- Closes one side of an overhead robot's body and carries its three push buttons. It must come off for service.
- Datum: underside of the body's top plate, and the panel's centre line seen from outside.
- Opening: 226 mm wide between two corner posts. The posts' seats lie 1.52 mm behind the outer face and have M3 threads at ±102 mm, 7.5 and 125.5 mm down.
- The floor plate's underside is 137.8 mm down; its edge, 4 mm behind the panel's outer face, is to be covered from below.
- Buttons: 19 mm threaded bodies, 60 mm left of centre, 28.7, 59.7 and 90.7 mm down, nuts behind.
- A 6 mm plastic fascia, 184 × 120 mm, is bonded on the front and stiffens the button area.
- Indoors, painted. 120 a year.

The posts' seats set the thickness: 1.52 mm sheet brings the panel flush with them. 5052-H32 folds without cracking at a 2 mm inside radius.

The blank is 225.4 mm wide, which leaves 0.3 mm a side for paint and tolerance, and there is the same gap under the top plate. At the foot a 12 mm lip folds in beneath the floor, about 0.3 mm clear of it. It hides the joint and stiffens the long lower edge.

Four 3.4 mm holes take the M3 screws. The buttons get 19.4 mm holes, so they pass after painting and their nuts clamp panel and fascia together. Everything is laser cut in the flat and needs one bend, so no tool has to be made.

The model, in build123d:

```python
"""Button panel, upright, with its outer face at y = 0 and the body's inside toward +y.

z counts from the top of the top plate, PLATE_T above the brief's datum.
"""

import math
from build123d import *

BODY_X, BODY_Y, BODY_CUT, BODY_H = 140, 155, 42, 146
PLATE_T = 6.35
FLOOR_Z = -139.4
PANEL_T, PANEL_BEND, PANEL_LIP, PANEL_GAP = 1.52, 2, 12, 0.3
END_SCREW_X, SIDE_SCREW_Y, PANEL_SCREW_SPAN = 76, 102, 118
CORNER_MID = (FLOOR_Z - PLATE_T) / 2
BUTTON_Y, BUTTON_PITCH, BUTTON_D = -60, 31, 19
BUTTON_Z = [-66 + k * BUTTON_PITCH for k in (1, 0, -1)]
SPEAKER_Z, SPEAKER_PITCH, GRILLE_PITCH, GRILLE_HOLE = -100, 42, 7, 3.5
CLEARANCE = {3: 3.4, 4: 4.5, 5: 5.5, 6: 6.6, 8: 8.4}
FACING = {"+z": Rot(0, 0, 0), "-z": Rot(180, 0, 0), "+x": Rot(0, 90, 0), "-x": Rot(0, -90, 0), "+y": Rot(-90, 0, 0), "-y": Rot(90, 0, 0)}
UNDER = (Align.CENTER, Align.CENTER, Align.MAX)
CUT = Mode.SUBTRACT


def at(x, y, z, way="+z"):
    """A place whose z axis points the given way; a hole goes in against it, a screw's head stands out along it."""
    return Pos(x, y, z) * FACING[way]


def circle_of(count, pcd, start=0):
    return [(pcd / 2 * math.cos(a), pcd / 2 * math.sin(a)) for a in (math.radians(start + 360 * k / count) for k in range(count))]


def drill(places, d, depth):
    with Locations(*places):
        Cylinder(d / 2, depth, align=UNDER, mode=CUT)


def angle_section(plane, leg, drop, t, radius):
    """A folded angle with its outer corner at the origin: one leg runs along +x (or -x), the other along -y (or +y)."""
    u, v = math.copysign(t, leg), math.copysign(t, drop)
    with BuildSketch(plane, mode=Mode.PRIVATE) as section:
        Polygon((0, 0), (leg, 0), (leg, -v), (u, -v), (u, -drop), (0, -drop), align=None)
        fillet(section.vertices().sort_by_distance((u, -v, 0))[0], radius)
        fillet(section.vertices().sort_by_distance((0, 0, 0))[0], radius + t)
    return section.sketch


def panel_screws(x):
    return [(s * x, CORNER_MID + t * PANEL_SCREW_SPAN / 2) for s in (-1, 1) for t in (-1, 1)]


SPEAKER_SCREWS = [(x * SPEAKER_PITCH / 2, SPEAKER_Z + z * SPEAKER_PITCH / 2) for x in (-1, 1) for z in (-1, 1)]
GRILLE = [(0, 0), *circle_of(6, 2 * GRILLE_PITCH), *circle_of(12, 4 * GRILLE_PITCH)]
PANELS = {  # half width, and holes as (diameter, [(x, z), ...])
    "end": (BODY_X - BODY_CUT - PANEL_GAP, [(CLEARANCE[3], panel_screws(END_SCREW_X))]),
    "button": (BODY_Y - BODY_CUT - PANEL_GAP, [(CLEARANCE[3], panel_screws(SIDE_SCREW_Y)), (BUTTON_D + 0.4, [(BUTTON_Y, z) for z in BUTTON_Z])]),
    "speaker": (BODY_Y - BODY_CUT - PANEL_GAP, [(CLEARANCE[3], panel_screws(SIDE_SCREW_Y) + SPEAKER_SCREWS), (GRILLE_HOLE, [(x, SPEAKER_Z + z) for x, z in GRILLE])]),
}
PANEL_H = BODY_H - PLATE_T - PANEL_GAP
kind = "button"

half, holes = PANELS[kind]
with BuildPart() as panel:
    extrude(angle_section(Plane((0, 0, -BODY_H), (0, 1, 0), (1, 0, 0)), PANEL_LIP, -PANEL_H, PANEL_T, PANEL_BEND), half, both=True)
    for d, spots in holes:
        drill([at(x, 0, z, "-y") for x, z in spots], d, PANEL_T)

result = panel.part
```
